- Two per reel, 10,000 a year: the pivots of a pawl and a trip lever inside a fishing reel.
- Datum: front face of the 1.52 mm stainless plate that holds the pin. Its hole is 5.4 mm, countersunk to 6.8 mm in front.
- Each lever is 2.28 mm thick with a 4.1 mm bore, and lies flat on the plate.
- Above it sits a wire spring, 4.4 mm or more inside, up to 6.25 mm from the plate. Lever and spring must stay on, yet come off for greasing.
- Worst load: 410 N sideways from the pawl, 1.5 mm above the plate.
- Gear teeth pass 4.3 mm from the pin's axis.
- Room: 9.2 mm in front and 2.2 mm behind. A 6 mm collar stands behind the plate, 7.0 mm away between centres.
- Wet with salt water, greased.

The lever's bore sets the journal at 3.95 mm. The pawl's 410 N at 1.5 mm bends it with about 620 N mm, or 100 MPa, which 304 stainless carries.

The pin steps down from one end, 7 to 5.4 to 3.95 mm, so it can be cold headed from wire with little waste, and the clip groove rolled. At 10,000 a year that suits it better than turning.

It goes in from behind. The 7 mm head stops it there, 1.3 mm high, and clears the neighbouring collar by 0.5 mm. The shoulder is staked into the front countersink and ends flush, so the lever lies flat on the plate.

A 3.2 mm groove, 6.4 mm above the plate, takes a standard retaining clip just over the spring. The clip is up to 7.3 mm across once fitted, so the gear teeth pass it with 0.65 mm to spare, and it pulls off for greasing.

The model, in CadQuery:

```python
"""Pivot pin. Goes through the plate from behind; its shoulder is staked flush into the countersink.

The pin's z runs forward from the plate's back face, 1.52 mm behind the datum.
PLATE_Z, BACK_Z and PIVOT_CLIP_Z are levels in the reel, from the middle of its spool.
"""

import cadquery as cq

SLIP = 0.015
RUN = 0.05
EDGE = 0.3
PLATE_T = 1.52
PLATE_Z = 39
BACK_Z = PLATE_Z - PLATE_T
PIN_D, PIN_SEAT, PIN_HEAD, PIN_HEAD_H, PIN_END = 4, 5.4, 7, 1.3, 1
CLIP_GROOVE = 3.2
CLIP_T = 0.6
PIVOT_CLIP_Z = 45.4
FLARE = 0.7


def rod(d, z0, z1):
    return cq.Workplane("XY", origin=(0, 0, z0)).circle(d / 2).extrude(z1 - z0)


def cone(d0, z0, d1, z1):
    return cq.Workplane(obj=cq.Solid.makeCone(d0 / 2, d1 / 2, z1 - z0, pnt=cq.Vector(0, 0, z0)))


def flare(spigot, z, staked, bore=0):
    """The upper end of a spigot, spread into a countersink, or the length that it is spread from."""
    wide = spigot + 2 * FLARE
    if not staked:
        return rod(spigot, z, z + FLARE * (wide**2 + wide * spigot - 2 * spigot**2) / 3 / (spigot**2 - bore**2))
    return cone(spigot, z - FLARE, wide, z)


staked = True

groove = PIVOT_CLIP_Z - BACK_Z
end = groove + CLIP_T + 0.05 + PIN_END
result = (
    rod(PIN_HEAD, -PIN_HEAD_H, 0)
    .union(rod(PIN_SEAT - SLIP, 0, PLATE_T))
    .union(flare(PIN_SEAT - SLIP, PLATE_T, staked, PIN_D - RUN))
    .union(rod(PIN_D - RUN, 0, groove))
    .union(rod(CLIP_GROOVE, groove, end))
    .union(rod(PIN_D - RUN, end - PIN_END, end))
    .faces("<Z or >Z")
    .edges()
    .fillet(EDGE)
)
```
